Two of these form the long sides of a robot car's body, hold its motors and join its other plates. Measure from mid-length, the axle line and the outer face, in mm.

- Gear motors sit against the inside at ±72: 25 face, 7 boss standing 2.5 proud, two M3 threads 17 apart on the axle line, 4.5 deep.
- Each wheel puts 5.2 N on its motor shaft 17 outside the part, 3.2 N sideways at the ground 32.5 below, and 0.138 N m of torque.
- Top and bottom plates lie 36 apart. Their M3 screws enter from outside at ±54.5, 6 in from the outer face. The inside can't be reached once the body is shut.
- End covers slide on lengthwise, with M3 screws at ±82.3 on the same lines. Inside, their end wall is at ±96.5, and bevels at 38 degrees to the level, 8 high outside, cut their top and bottom corners. The covers are of 1.5 sheet and 36.5 high inside; powder coat on them and on this part takes 0.24 of that.
- 4,000 a year.

A channel gives both things asked: an upright web for the motors and two flanges for the plates. I fold it from 1.5 mm aluminium 5052-H32, which takes the 1.5 mm inside radius.

The wheel tilts its motor with 5.2 x 18.5 + 3.2 x 32.5 = 200 N mm, taken at the web's inside. Over the face's 12.5 mm radius that is a pull of 16 N, shared by two M3 screws. The web has a 7.4 mm hole for the boss and 3.4 mm holes for the screws.

The flanges are 11 mm wide and take M3 clinch nuts, since nobody can hold a loose nut inside. Their 4.2 mm holes start 0.9 mm from the bend, so they are drilled after folding. The flanges run 4.5 mm past the last nut's centre. That is 0.3 mm less than the 4.8 mm that M3 clinch nuts usually need to an edge, but the bend inside the cover begins there, and a longer flange would run into it. So I have the last nuts pressed in with a block against the flange's end, which could otherwise bulge towards the cover.

Beyond them the web narrows to a nose that follows the cover's bevels and stops 0.5 mm short of its end wall. Each bend ends on a slant, which leads the cover from nose to flange.

The part in build123d (millimetres):

```python
"""Side rail. Along x; the outside of its web lies on z = 0 and its flanges rise along z."""

from math import cos, radians, sin, tan
from build123d import *

WHEELBASE = 144
BODY_L, BODY_W, BODY_H = 196, 140, 39
SHEET = 1.5  # deck, floor, rails and end caps, bent at an inside radius of one thickness
SCREW_X, PLATE_SCREW_Y, CAP_SCREW_Y = 64, 54.5, 82.3
M3 = 3
M3_CLEAR, SPARE_HOLE, BUSH_PLAY = 3.4, 3.3, 0.4  # with room for the powder coat
BEVEL_RISE, BEVEL_ANGLE = 8, 38
RAIL_H = BODY_H - 2 * SHEET
FLANGE_W, FLANGE_L = 11, 2 * (CAP_SCREW_Y + 1.5 * M3)  # 1.5 d from the last clinch nut's centre to the flange's end, which a block backs while the nut is pressed in
RAMP_L = 1.5  # each bend ends on a slant, which leads the cap from the web's nose up onto the flange
RAIL_GAP = 0.5  # round the web's ends, inside the caps
RAIL_HOLE_Y = 40.5
MOTOR_SCREW_PITCH = 17
BOSS_D = 7
CLINCH_HOLE = 4.2


def polar(r, angle):
    return r * cos(angle), r * sin(angle)


WEB_FLAT = RAIL_H / 2 - 2 * SHEET  # where the bends begin
RAIL_NUTS = [side * y for y in (PLATE_SCREW_Y, CAP_SCREW_Y) for side in (1, -1)]


def rail_web():
    """The flat web: each end is a tapered nose inside a cap."""
    inset = SHEET + RAIL_GAP
    tip, knee = BODY_L / 2 - inset, BODY_H / 2 - BEVEL_RISE - inset * tan(radians(90 - BEVEL_ANGLE) / 2)
    quarter = [(tip, knee), (FLANGE_L / 2 + RAMP_L, WEB_FLAT)]
    half = quarter + [(-x, y) for x, y in reversed(quarter)]
    with BuildSketch() as web:
        Polygon(*half, *[(-x, -y) for x, y in half], align=None)
        fillet([v for v in web.vertices() if abs(v.X) > tip - 0.1], SHEET)
        with GridLocations(WHEELBASE, 0, 2, 1):  # the face of a 25 mm gear motor
            Circle((BOSS_D + BUSH_PLAY) / 2, mode=Mode.SUBTRACT)
            with GridLocations(MOTOR_SCREW_PITCH, 0, 2, 1):
                Circle(M3_CLEAR / 2, mode=Mode.SUBTRACT)
        with GridLocations(2 * RAIL_HOLE_Y, 0, 2, 1):
            Circle(SPARE_HOLE / 2, mode=Mode.SUBTRACT)
    return web.sketch


with BuildPart() as rail:
    with BuildSketch(Plane.YZ):
        with Locations((0, FLANGE_W)):
            RectangleRounded(RAIL_H, 2 * FLANGE_W, 2 * SHEET)
            RectangleRounded(RAIL_H - 2 * SHEET, 2 * (FLANGE_W - SHEET), SHEET, mode=Mode.SUBTRACT)
            Rectangle(RAIL_H, FLANGE_W, align=(Align.CENTER, Align.MIN), mode=Mode.SUBTRACT)
            Rectangle(2 * WEB_FLAT, 2 * FLANGE_W, mode=Mode.SUBTRACT)
    extrude(amount=FLANGE_L / 2 + RAMP_L, both=True)
    # The cut-off at one flange's end: slanted round the bend, and square along the flat
    with BuildPart(mode=Mode.PRIVATE) as scrap:
        for angle in range(-15, 91, 15):
            with BuildSketch(Plane((FLANGE_L / 2 + RAMP_L * (1 - angle / 90), WEB_FLAT, 2 * SHEET), x_dir=(1, 0, 0), z_dir=(0, *polar(1, radians(angle))))):
                with Locations((0, 1.5 * SHEET)):
                    Rectangle(2 * RAMP_L, 2 * SHEET, align=(Align.MIN, Align.CENTER))
        loft()
        with Locations((FLANGE_L / 2, WEB_FLAT, 2 * SHEET)):
            Box(2 * RAMP_L, FLANGE_W, FLANGE_W, align=Align.MIN)
        mirror(about=Plane.XZ)
        mirror(about=Plane.YZ)
    add(scrap.part, mode=Mode.SUBTRACT)
    extrude(rail_web(), SHEET, dir=(0, 0, 1))
    with Locations(Plane.XZ):  # for M3 clinch nuts in both flanges
        with Locations(*[(x, BODY_W / 2 - SCREW_X) for x in RAIL_NUTS]):
            Hole(CLINCH_HOLE / 2)

result = rail.part
```
